Between the two side plates of a small crane trolley goes a floor that spaces them and guides the hoist cord. The datum is on the cord's vertical line, 44 mm above the crane's runway. The side plates' inner faces are 33 mm to either side. Each has two M3 countersunk screws at datum height, 6 and 36 mm to the rear, reaching 7 mm inward. The cord passes through a guide with an M8 x 1 thread, adjusted by screwing. A follower 22 mm wide, centred 10.6 mm to the rear, slides sideways 4.3 mm above the datum and must be kept from turning. Two limit switches, each with M2 holes 9.5 mm apart, mount here: one lying on top, 20 mm long with its holes in line front to rear, centred 3 mm left and 32 mm rearward, and one on the front, centred 21 mm right at datum height. A stalled hoist pushes the guide up with 67 N. It is used indoors; we need 40 a year.

This floor sets the trolley's width and carries threads on four faces, so it is milled from 6061 plate: 66 x 50 x 8 mm. The 66 mm length is the gap between the side plates.

The M8 x 1 thread runs through the full 8 mm, which holds the guide by eight turns. The flat top lies 4 mm above the datum, 0.3 mm under the follower, and so stops it from turning.

The floor reaches from 6 mm in front of the cord to 44 mm behind it, which covers the follower and the rear switch. The side threads are 9 mm deep for 7 mm of screw. The front switch's threads are 6 mm deep and stay clear of them.

Under the 67 N push, the bending moment is 67 x 66/4 = 1.1 N m. Across the section left beside the hole, 42 x 8 mm, that is about 2.5 MPa.

The part in CadQuery (millimetres):

```python
"""Trolley base."""

import cadquery as cq

SWITCH_PITCH = 9.5
M2_DEEP = 6
CHEEK_X = 33
BASE_Y, BASE_T, BASE_FIX, BASE_TAP = (-6, 44), 8, (6, 36), 9
EYE_D = 8
TOP_SWITCH_X, BOTTOM_SWITCH = 21, (-3, 32)


def spots(centre, offsets):
    return [(centre[0] + x, centre[1] + y) for x, y in offsets]


BOTTOM_SWITCH_TAPS = spots(BOTTOM_SWITCH, [(0, side * SWITCH_PITCH / 2) for side in (-1, 1)])
TOP_SWITCH_TAPS = [TOP_SWITCH_X + side * SWITCH_PITCH / 2 for side in (-1, 1)]


def make_trolley_base():
    return (
        cq.Workplane("XY", origin=(0, sum(BASE_Y) / 2, 0))
        .box(2 * CHEEK_X, BASE_Y[1] - BASE_Y[0], BASE_T)
        .copyWorkplane(cq.Workplane("XY", origin=(0, 0, BASE_T / 2)))
        .pushPoints([(0, 0)])
        .hole(EYE_D)
        .pushPoints(BOTTOM_SWITCH_TAPS)
        .hole(2)
        .copyWorkplane(cq.Workplane("YZ", origin=(CHEEK_X, 0, 0)))
        .pushPoints([(y, 0) for y in BASE_FIX])
        .hole(3, BASE_TAP)
        .copyWorkplane(cq.Workplane("ZY", origin=(-CHEEK_X, 0, 0)))
        .pushPoints([(0, y) for y in BASE_FIX])
        .hole(3, BASE_TAP)
        .copyWorkplane(cq.Workplane("XZ", origin=(0, BASE_Y[0], 0)))
        .pushPoints([(x, 0) for x in TOP_SWITCH_TAPS])
        .hole(2, M2_DEEP)
    )


result = make_trolley_base()
```
